A mower's outer cover rests on four posts and must be able to shift, yet pull off by hand. Each post ends in a 12 mm ball on an 8.8 mm neck, which rises from a 16 mm shoulder 9 mm below the ball's centre; each place in the cover has a tube with a 16.6 mm bore, whose mouth is 5 mm below the ball's centre and which is free to at least 8 mm above it. This part joins the two. The post tilts 13 degrees each way when the cover is bumped. The cover weighs about 1.5 kg, and the joint sees rain, dust and frost. With four to a mower, 120,000 are needed each year.

A rubber socket can snap over the ball, give with the tilt and grip the tube, all without a screw. EPDM stays soft in frost and stands weather.

The throat is moulded at 10.8 mm. The tube squeezes the body by 0.2 mm a side and, as rubber keeps its volume, the narrower throat closes by more, about 0.2 × 8.5 / 5.4 = 0.3 mm a side, to 10.2 mm. So the 12 mm ball must stretch it by 0.9 mm a side: firm against shaking, but easy for two hands. Below the throat the mouth opens as a cone. At 13 degrees the neck's edge reaches 5.3 mm from the axis at the throat's lower edge, 0.2 mm past its closed radius of 5.1 mm, and the soft lip gives by that much.

Outside, the body is 17 mm in a 16.6 mm bore, and two saw-toothed rings stand out another 0.3 mm to resist the pull when the cover comes off. A flange of 22 mm stops it at the tube's mouth. Its underside lies 7 mm below the ball's centre; at 13 degrees the edge of the post's shoulder rises to 9 cos 13° - 8 sin 13° = 7.0 mm below it, and just touches the rubber. A 7 mm hole through the top lets air out as the ball goes in. The part is stripped off a ball-ended core.

The model, in CadQuery:

```python
"""Post socket."""

import cadquery as cq

POST_BALL_D, POST_BALL_Z, SOCKET_D, SOCKET_Z = 12, 173, 16.6, 168

low, r = SOCKET_Z - POST_BALL_Z, SOCKET_D / 2 + 0.2
barbs = [corner for z in (-2, 2) for corner in ((r, z), (r + 0.3, z + 0.3), (r, z + 2.5))]
socket = (
    cq.Workplane("XZ")
    .polyline([
        (7, low - 2), (r + 2.5, low - 2), (r + 2.5, low), (r, low),
        *barbs,
        (r, 6), (r - 1, 7), (3.5, 7), (3.5, 0), (5.4, 0), (5.4, -3.5),
    ])
    .close()
    .revolve(360, (0, 0), (0, 1))
    .cut(cq.Workplane("XY").sphere(POST_BALL_D / 2))
)

result = socket
```
